This frame ends a spraying drone's body and carries its rear arms, rear legs and power board. Coordinates in mm: x from centreline, y aft, z above ground.

- Rails, 30 wide, 60 high: x ±195, top z 470, ending y 227, where cables come out of them into the frame. M5 threads at y 193, 206, 219; battery guides share those at 142, 174.
- Arm forks: (±224,279,470), facing 42° aft, 2° up. M5 on a 36 square; 6 mm dowels 32 forward, 36 aft, rising 9° forward; 25 cable way.
- Legs: (±116.5,344,470), M5 at ±21/±10 and centre, turned 17.5°.
- Below, z 504, M4: board (±136,316), (±56,258); pan (±112,252), (±152,326).
- Above, z 517: cover M4 (±108,288), (±198,280); latch M4 (74,242), (90,242); battery socket 92×20 at y 278, screws x ±54 into its flange, 120×20, which bears under the deck at z 514; antenna leads (±160,308).

Each arm brings 250 N upward, 765 out. Wet with spray. 20,000 yearly.

Each arm brings 250 × 0.765 = 191 N m into its pad, and the rails must take it. A die-cast A380 tub, open underneath, gives pads, deck and screw bosses in one piece and suits 20,000 a year.

Walls that carry forks and legs are 7 mm thick, for their M5 threads, and so are the short walls beside the forks. Other walls are 3 mm, thinned to 2 mm towards the bay and in a deck panel, where they carry little. That panel also surrounds the battery socket. At 2 mm the deck would leave a gap of 1 mm above the socket's flange, and the socket's screws would bend the deck and strain the power board's solder joints. So two pads, 16 × 24 and centred on those screws, keep the deck 3 mm thick over the flange's ends, which bear on them at z 514. Between the pads lies the socket's opening.

Two ears reach forward over the rails to y 126, with 5 mm roofs for the screws. Fins on the ears and ribs under the deck stand 15.4 mm either side of each rail's centre, so they lead the moment towards the rail's sides.

The outer walls lean 2°, which gives the die its draft and tips the fork pads up as asked. At the ears' open ends the die halves shut on a face leaning 3.5°. Threads and cable ways are drilled in a jig.

The model, in build123d:

```python
"""Rear frame."""

import functools
import math
from collections import namedtuple
from build123d import *

Corner = namedtuple("Corner", "pad heading roll fold_side fold clip_y")
FRONT = Corner((205, -277, 365), -28.5, -9, 1, 119.5, 115)
REAR = Corner((224, 279, 470), 42, 9, -1, 134, -128)
DIHEDRAL = 2  # also the draft of the frames' walls
FORK_SCREWS = [(u, v) for u in (-18, 18) for v in (-18, 18)]
FORK_DOWELS, DOWEL_D, DOWEL_L, CABLE_WAY = [(-36, 0), (32, 0)], 6, 3, 25
CAST_WALL = 3
PAD_WALL = 7
SHUT_OFF = 3.5
RAIL_X = 195
RAIL_W = 30
RAIL_H = 60
FRONT_DECK = 410
REAR_LOW = 420
REAR_DECK = 517
RAIL_TOP = FRONT_DECK + RAIL_H
RAIL_REAR_SCREWS = (193, 206, 219)
RAIL_SEAT = 5
EAR_Y, EAR_HALF, FIN_X, FIN_Y, REAR_RIB_LOW = 126, RAIL_W / 2 + 2.2 + CAST_WALL, 15.4, 186, 484
FRONT_WALL_Y = -366
BAY_Y = (-110, 230)
TAIL_WALL_Y = 334
REAR_WALL_Y = 344
LIGHT_WALL = 2  # the walls toward the bay and these panels of the decks carry little
REAR_PANEL = [(165, 252), (165, 294), (126, 306), (112, 324)]
BOSS_H = 10
SHORT_BOSS = 6
REAR_WINDOWS = [(160, 308, 14)]
REAR_PAN_SCREWS = [(112, 252), (152, 326)]
TAIL_SCREWS = [(108, 288), (198, 280)]
SKID_X = 260
SKID_Z = 15
SPLAY = 17.5
LEG_OFF = 15
GEAR_SCREWS = [(-21, -10), (21, -10), (-21, 10), (21, 10)]
POWER_Y = 290
POWER_SCREWS = [(136, -26), (56, 32)]
SOCKET_Y = 278
SOCKET = (92, 20)
GUIDE_Y = 158
GUIDE_SCREWS = (-16, 16)
SOCKET_SCREWS = (-54, 54)
PACK_LATCH_AT = (63, 242)
PACK_LATCH_SCREWS = (11, 27)
COARSE = {3: 0.5, 4: 0.7, 5: 0.8, 6: 1, 8: 1.25}
CLEAR = {3: 3.4, 4: 4.5, 5: 5.5, 8: 8.4}


def tan(angle):
    return math.tan(math.radians(angle))


def polar(r, angle):
    return r * math.cos(math.radians(angle)), r * math.sin(math.radians(angle))


def pairs(points):
    """The points, each mirrored across x = 0 as well."""
    return [(side * x, *rest) for x, *rest in points for side in (1, -1)]


def in_line(values):
    return [(v, 0) for v in values]


def whole(half):
    """An outline from its half at +x."""
    return half + [(-x, *rest) for x, *rest in reversed(half)]


def outline(points, radius=0):
    """A face through the points; a third number is that corner's own radius."""
    turn = sum(a[0] * b[1] - a[1] * b[0] for a, b in zip(points, points[1:] + points[:1]))
    with BuildSketch() as sketch:
        Polygon(*[p[:2] for p in (points if turn > 0 else points[::-1])], align=None)
        for x, y, *own in points:
            if r := (own[0] if own else radius):
                fillet(sketch.vertices().sort_by_distance((x, y, 0))[0], r)
    return sketch.sketch.face()


def oblong(x0, x1, y0, y1, radius=0):
    return outline([(x0, y0), (x1, y0), (x1, y1), (x0, y1)], radius)


def inset(points, walls):
    """A counter-clockwise outline with each edge moved in by its wall."""
    lines, corners = [], []
    for a, b, wall in zip(points, points[1:] + points[:1], walls):
        n = Vector(a[1] - b[1], b[0] - a[0]).normalized()
        lines.append((n, n.dot(Vector(*a)) + wall))
    for (m, c), (n, d) in zip(lines[-1:] + lines, lines):
        det = m.X * n.Y - m.Y * n.X
        corners.append(((c * n.Y - d * m.Y) / det, (m.X * d - n.X * c) / det))
    return corners


def drafted(face, z0, z1, angle=0, on=Plane.XY):
    """The face at z0, drawn to z1 and narrowing by the draft angle."""
    way = Vector(0, 0, abs(z1 - z0))
    solid = Solid.extrude_taper(face, way, angle) if angle else Solid.extrude(face, way)
    return on.location * Pos(0, 0, z0) * (solid if z1 > z0 else solid.mirror(Plane.XY))


def slab(length, width, z0, z1, radius=0, angle=0, at=(0, 0)):
    return Pos(*at) * drafted(oblong(-length / 2, length / 2, -width / 2, width / 2, radius), z0, z1, angle)


def rod(d, a, b, angle=0):
    """A round bar of diameter d at a, narrowing toward b by the draft angle."""
    run = Vector(b) - Vector(a)
    plane = Plane(a, z_dir=run)
    return Solid.make_cone(d / 2, d / 2 - run.length * tan(angle), run.length, plane) if angle else Solid.make_cylinder(d / 2, run.length, plane)


def peg(d, z0, z1, angle=0, at=(0, 0)):
    return rod(d, (*at, z0), (*at, z1), angle)


def edges_at(shape, z):
    """The edges that lie at that height."""
    return shape.edges().filter_by(lambda edge: all(abs(p.Z - z) < 0.001 for p in edge.positions([0, 0.3, 1])))


def rounded(solid, z, radius):
    return solid.fillet(radius, edges_at(solid, z))


def turned(profile, radius=0):
    """A body of revolution about z from (r, z) corners."""
    return Solid.revolve(Plane.XZ * outline(profile, radius), 360, Axis.Z)


def facet(x, y, z, azimuth, elevation):
    level, rise = polar(1, elevation)
    return Plane((x, y, z), x_dir=(*polar(1, azimuth + 90), 0), z_dir=(*polar(level, azimuth), rise))


Drill = namedtuple("Drill", "at along d depth tap sink ream pitch", defaults=(0, 0, False, 0))
DOWN, UP = (0, 0, -1), (0, 0, 1)


def point(place, *at):
    return (place * Pos(*at)).position


def way(place, *along):
    return point(place, *along) - place.position


def drills(place, spots, d, depth, **more):
    """Holes into the xy face of a place."""
    return [Drill(point(place, x, y, 0), way(place, *DOWN), d, depth, **more) for x, y in spots]


def core_size(hole):
    return round(hole.d - (hole.pitch or COARSE[hole.d]), 2) if hole.tap else hole.d


def drilled(holes):
    """What the drill, tap and countersink take out."""
    cuts = []
    for hole in holes:
        r, core = hole.d / 2, core_size(hole) / 2
        mouth = [(hole.sink / 2, -2), (hole.sink / 2, 0), (r, hole.sink / 2 - r)] if hole.sink else [(r, -2)]
        thread = [(r, hole.tap), (core, hole.tap)] if hole.tap else []
        cuts.append(Plane(hole.at, z_dir=hole.along).location * turned([(0, -2), *mouth, *thread, (core, hole.depth), (0, hole.depth + 0.6 * core)]))
    return cuts


def arm_place(corner, side):
    """x along the tube, z along the motor's shaft."""
    x, y, z = corner.pad
    return Pos(side * x, y, z) * Rot(Z=corner.heading if side > 0 else 180 - corner.heading) * Rot(Y=-DIHEDRAL)


def fold_place(corner, side):
    """x along the tube, z along the fold's pin, y toward the side that the arm folds to."""
    hand = corner.fold_side * side
    return arm_place(corner, side) * Rot(X=hand * corner.roll + (0 if hand > 0 else 180))


def fork_place(corner, side):
    return fold_place(corner, side) * Plane.YZ.location


def wall_place(corner, x, y, z):
    """On a frame's front or rear wall, with z out of it and y up."""
    out = math.copysign(1, y)
    return facet(x, y + out * (corner.pad[2] - z) * tan(DIHEDRAL), z, 90 * out, DIHEDRAL).location


def leg_place(corner, side, z):
    """On a leg's axis at height z, parallel to the frame's wall."""
    y = FRONT_WALL_Y if corner is FRONT else REAR_WALL_Y
    return wall_place(corner, side * (SKID_X - (z - SKID_Z) * tan(SPLAY)), y, z - polar(LEG_OFF, DIHEDRAL)[1]) * Pos(0, 0, LEG_OFF)


def gear_place(corner, side):
    return leg_place(corner, side, corner.pad[2]) * Rot(Z=side * corner.fold_side * SPLAY) * Pos(0, 0, -LEG_OFF)


def on_pad(corner, along):
    dx, dy = polar(along, corner.heading + 90)
    return corner.pad[0] + dx, corner.pad[1] + dy


SIDES = (1, -1)
REAR_PLAN = whole([(240, BAY_Y[1]), on_pad(REAR, -48), on_pad(REAR, 87.5), (80, REAR_WALL_Y), (70, TAIL_WALL_Y)])
REAR_PLAN = [(x, min(y, REAR_WALL_Y)) for x, y in REAR_PLAN]


def tub(plan, thick, bay, panel, corner, low, deck):
    """Outside and room of an end frame, which is open underneath. thick: the edges of its half that carry forks and legs; bay: x and y where its light wall ends."""
    flare, count = (corner.pad[2] - low) * tan(DIHEDRAL), len(plan)
    walls = [PAD_WALL if k in thick or count - 2 - k in thick else CAST_WALL for k in range(count)]
    outer = drafted(outline(inset(plan, [-flare] * count), 8), low, deck, DIHEDRAL)
    room = drafted(outline(inset(plan, [w - flare for w in walls]), 5.5), low, deck - CAST_WALL, DIHEDRAL)
    (x, y), inward = bay, math.copysign(1, bay[1])
    recess = outline(whole([(x, y + inward * (LIGHT_WALL - flare)), (x + 24, y + inward * (LIGHT_WALL + 8 - flare))]))
    pockets = [drafted(recess, low, deck - 2 * CAST_WALL, DIHEDRAL), drafted(outline(whole(panel), 6), deck - CAST_WALL, deck - LIGHT_WALL, 70)]
    return rounded(outer, deck, 3), rounded(room, deck - CAST_WALL, 1.5) + pockets


def deck_holes(deck, below, above):
    """Blind threads in the bosses under a deck, and threads through it from above; spots are (x, y, size)."""
    return ([Drill((x, y, deck - CAST_WALL - BOSS_H), UP, d, 10, tap=8.5) for x, y, d in below]
            + [Drill((x, y, deck), DOWN, d, 13, tap=11) for x, y, d in above])


def deck_bosses(deck, below, above):
    under = deck - CAST_WALL
    return [peg(d + 4.5, under + 1.5, under - high, 3, (x, y)) for spots, high in ((below, BOSS_H), (above, SHORT_BOSS)) for x, y, d in spots]


def rib(a, b, thick, profile):
    """A drafted rib on the line from a to b. profile: (distance from a, z), starting with its root."""
    run, heights = Vector(*b) - Vector(*a), [z for _, z, *_ in profile]
    tip = max(heights, key=lambda z: abs(z - heights[0]))
    wall = drafted(oblong(-5, run.length + 5, -thick / 2, thick / 2), heights[0], tip, 1)
    return Plane(a, x_dir=run).location * (wall & drafted(outline(profile), -thick, thick, on=Plane.XZ))


def corner_holes(corner):
    """Threads and cable ways for the forks and gear brackets of one end frame."""
    holes = []
    for side in SIDES:
        fork = fork_place(corner, side)
        holes += drills(fork, FORK_SCREWS, 5, 10.5, tap=9) + drills(fork, [(0, 0)], CABLE_WAY, 8) + drills(fork, FORK_DOWELS, DOWEL_D + 0.1, DOWEL_L + 0.5, sink=DOWEL_D + 1)
        holes += drills(gear_place(corner, side), GEAR_SCREWS + [(0, 0)], 5, 10.5, tap=9)
    return holes


REAR_BELOW = [(x, y, 4) for x, y in pairs(REAR_PAN_SCREWS)] + [(x, POWER_Y - y, 4) for x, y in pairs(POWER_SCREWS)]
REAR_ABOVE = [(x, y, 4) for x, y in pairs(TAIL_SCREWS)] + [(PACK_LATCH_AT[0] + x, PACK_LATCH_AT[1], 4) for x in PACK_LATCH_SCREWS]
EAR_HOLES = [*RAIL_REAR_SCREWS, *(GUIDE_Y + y for y in GUIDE_SCREWS)]
REAR_HOLES = (corner_holes(REAR) + deck_holes(REAR_DECK, REAR_BELOW, REAR_ABOVE) + drills(Pos(0, SOCKET_Y, REAR_DECK), in_line(SOCKET_SCREWS), CLEAR[4], CAST_WALL + 1)
              + drills(Pos(0, 0, RAIL_TOP + RAIL_SEAT), pairs([(RAIL_X, y) for y in EAR_HOLES]), CLEAR[5], RAIL_SEAT + 1))


@functools.cache
def rear_tub():
    return tub(REAR_PLAN, (0, 1, 2), (RAIL_X - RAIL_W, BAY_Y[1]), REAR_PANEL, REAR, REAR_LOW, REAR_DECK)


def over_rails(half, end, top):
    """The ears, or the channels in them. Both end in one leaning face, on which the die's halves shut."""
    mouth = facet(0, EAR_Y, REAR_LOW, -90, SHUT_OFF)
    return [drafted(oblong(x - half, x + half, EAR_Y - 10, end), REAR_LOW, top, DIHEDRAL).split(mouth, Keep.BOTTOM) for x in (-RAIL_X, RAIL_X)]


def rail_channels():
    return over_rails(EAR_HALF - CAST_WALL, BAY_Y[1] + 10, RAIL_TOP)


def rear_frame_casting():
    outer, room = rear_tub()
    lines, wall, top, roof = [x for x, in pairs([(RAIL_X - FIN_X,), (RAIL_X + FIN_X,)])], BAY_Y[1] + 3, REAR_DECK - 1, RAIL_TOP + RAIL_SEAT
    with BuildPart() as frame:
        add(outer)
        add(over_rails(EAR_HALF, BAY_Y[1] + 8, roof))
        add([room, *rail_channels()], mode=Mode.SUBTRACT)
        for x in lines:  # fins on the ears and ribs under the deck lead the arms' moment to the rails
            end = REAR.pad[1] + (REAR.pad[0] - abs(x) - PAD_WALL) / tan(REAR.heading)
            add(rib((x, FIN_Y), (x, wall), 4.6, [(0, roof), (wall - FIN_Y, roof), (wall - FIN_Y, top - 2), (wall - FIN_Y - 3, top - 2)]))
            add(slab(5.4, end - wall, top, REAR_RIB_LOW, angle=1, at=(x, (wall + end) / 2)))
        add([slab(24, 12, top, REAR_LOW, angle=1, at=spot) & outer for spot in pairs([(RAIL_X + 29, wall - 1)])])  # backs the wall beside the forks
        add(deck_bosses(REAR_DECK, REAR_BELOW, REAR_ABOVE))
        add([slab(16, 24, top, REAR_DECK - CAST_WALL, angle=3, at=(x, SOCKET_Y)) for x in SOCKET_SCREWS])  # the battery socket's flange bears on these pads in the thin panel
        add([peg(d + 0.3, REAR_DECK - 4, REAR_DECK + 1, 2, (x, y)) for x, y, d in pairs(REAR_WINDOWS)], mode=Mode.SUBTRACT)
        add(slab(SOCKET[0] + 3, SOCKET[1] + 3, REAR_DECK - 4, REAR_DECK + 1, 4, 4, (0, SOCKET_Y)), mode=Mode.SUBTRACT)
    return frame.part


with BuildPart() as frame:
    add(rear_frame_casting())
    add(drilled(REAR_HOLES), mode=Mode.SUBTRACT)

result = frame.part
```
